- Ties a lift belt to the side plate of a carriage, and presses the belt's ends into a toothed jaw.
- Datum: the belt's centreline at the jaw's middle, on the belt's flat back. x runs along the belt, y across it.
- Jaw behind the belt: 112 x 62 mm, with M6 threads at x = -44, 0, 44 and y = ±24.
- Carriage plate: 12 mm thick, its edge level with the belt's back and centred on y = -66. M6 threads at x = -40, 0, 40.
- Load: 1.5 kN along the belt at peak.
- A turning unit passes 30 mm in front.
- The left and right sides of the carriage are mirror images.
- 100 a year, dry indoor use.

The belt pulls 66 mm beside the plate that it has to lift, so this part is a short bracket loaded in its own plane: 1,500 x 0.066 = 99 N m. A flat plate is stiffest that way. With 8 mm of S235 and 112 mm along the belt, less the screw holes, the section modulus is 13,700 mm³ and the stress 99,000 / 13,700 = 7 MPa. The thickness serves the other job, which is to stay flat while six screws press the belt into the jaw.

The three screws into the carriage take the moment. The outer two, 80 mm apart, carry 1.24 kN sideways and 0.5 kN along the belt each.

The holes are symmetric about the middle, so the same plate turned half round fits the other side. It is laser-cut, drilled and zinc plated, with all holes clear and the threads in its neighbours. It stands 8 mm proud, well short of the turning unit.

The part in OpenSCAD (millimetres):

```openscad
// Clamp plate: x along the belt, y across it, z = 0 on the belt's flat back.

$fn = 96;

SIDES = [1, -1];  // right, left
CLEAR_6 = 6.6;  // ISO 273, medium
COLUMN_X = 350;
COLUMN_W = 60;
COLUMN_IN = COLUMN_X - COLUMN_W / 2;
BLOCK_20 = 30;
SIDE_T = 12;
SIDE_OUT = COLUMN_IN - BLOCK_20;
SIDE_IN = SIDE_OUT - SIDE_T;
CLAMP_Z = 75;
CLAMP_LENGTH = 112;
CLAMP_T = 8;
JAW_W = 62;
CLAMP_SCREWS_Z = [for (k = [-1, 0, 1]) CLAMP_Z + k * 40];
JAW_SCREWS = [for (side = SIDES, k = [-1, 0, 1]) [k * 44, side * 24]];

module circles(diameter, points) {
    for (p = points)
        translate(p)
            circle(d = diameter);
}

module rectangle(x0, x1, y0, y1, radius) {
    offset(r = radius)
        offset(delta = -radius)
            translate([x0, y0])
                square([x1 - x0, y1 - y0]);
}

edge = SIDE_IN + SIDE_T / 2 - COLUMN_X;

module plate() {
    linear_extrude(height = CLAMP_T)
        difference() {
            rectangle(-CLAMP_LENGTH / 2, CLAMP_LENGTH / 2, edge - 9, JAW_W / 2 + 2, 4);
            circles(CLEAR_6, JAW_SCREWS);
            circles(CLEAR_6, [for (z = CLAMP_SCREWS_Z) [z - CLAMP_Z, edge]]);
        }
}

plate();
```
